Two round pieces of a toy's face have to be joined end to end on one axis: a stalk, and an eye in front of it. Design what joins them.

Put zero where their faces meet. The stalk runs back 7.8 with a 4.9 hole, counterbored 6.2 across and 0.5 deep at the joint. The eye runs forward 7.8 with a 4.9 hole, counterbored 6.2 across and 0.8 deep at both ends. The faces should close without a gap, and nothing may show at either far end.

A child assembles it and takes it apart by hand. The eye weighs under a gram, so the joint only has to resist shaking and fiddling fingers. Two in each set make 40,000 a year.

A pin with a leg each way does it, with no loose bits. Its collar is 6 across and fills both counterbores, 0.5 back and 0.8 forward, so it sets the depth in each hole and disappears when the faces close.

Each leg is a 4.8 shank that slides in the 4.9 hole and ends at 7.7, just short of the far face. A plain tight shank would depend on every hole's exact size. Instead each leg is slotted for 6.2 and bored 3.1, and a 5.0 ridge near the tips, 5.7 to 6.5 from the joint, springs against the wall. In the eye that is still on the full bore, which runs to 7.0.

Acetal takes the repeated flexing. It is moulded on its side, with a core pin from each end, and gated on a flat of the collar so that the mark stays clear of the counterbores.

The model, in CadQuery:

```python
"""Eye pin."""

import math
import cadquery as cq

HOLE_D = 4.9  # the round hole in stalk and eye that a leg slides in
CBORE_H = 0.8
DRAFT = 0.6
EDGE = 0.15
LEAD_IN = 0.3
AXLE_D = 4.8
AXLE_HEAD_D = 6
PIN_L = 7.7  # from the face that the collar is sunk in
PIN_BORE = 3.1
PIN_FLAT = 2.5  # from the axis to a flat on the collar, which keeps the gate's vestige off the counterbore
PIN_SLOT = 1
PIN_SLOT_L = 6.2
PIN_RIDGE_D, PIN_RIDGE = 5, (5.7, 6.5)  # only this ridge on the prongs grips: diameter, from, to
STALK_CBORE_H = 0.5


def pin_collar(z0, z1):
    collar = cq.Workplane("XY", origin=(0, 0, z0)).circle(AXLE_HEAD_D / 2).extrude(z1 - z0)
    beyond_flat = cq.Workplane("XY").box(2 * AXLE_HEAD_D, AXLE_HEAD_D, AXLE_HEAD_D)
    return collar.cut(beyond_flat.translate((0, -PIN_FLAT - AXLE_HEAD_D / 2, 0)))


def pin_leg():
    """A leg of a pin: it slides in its hole, and a ridge near the tips of its two prongs springs against the wall."""
    r, ridge, (low, high) = AXLE_D / 2, PIN_RIDGE_D / 2, PIN_RIDGE
    profile = [(0, 0), (r, 0), (r, low - 2 * LEAD_IN), (ridge, low), (ridge, high), (r, PIN_L - LEAD_IN), (r - EDGE, PIN_L), (0, PIN_L)]
    leg = cq.Workplane("XZ").polyline(profile).close().revolve(360, (0, 0, 0), (0, 1, 0))
    slot = cq.Workplane("XY", origin=(0, 0, PIN_L - PIN_SLOT_L)).rect(2 * HOLE_D, PIN_SLOT).extrude(PIN_SLOT_L)
    return leg.cut(slot)


def pin_bore():
    """The hollow of a leg, which narrows from the tips to the collar."""
    r = PIN_BORE / 2
    far = r - PIN_L * math.tan(math.radians(DRAFT))
    return cq.Workplane(obj=cq.Solid.makeCone(far, r, PIN_L))


leg = pin_leg()
bore = pin_bore()

pin = (
    pin_collar(-STALK_CBORE_H, CBORE_H)
    .union(leg)
    .union(leg.mirror("XY"))
    .cut(bore)
    .cut(bore.mirror("XY"))
)

result = pin
```
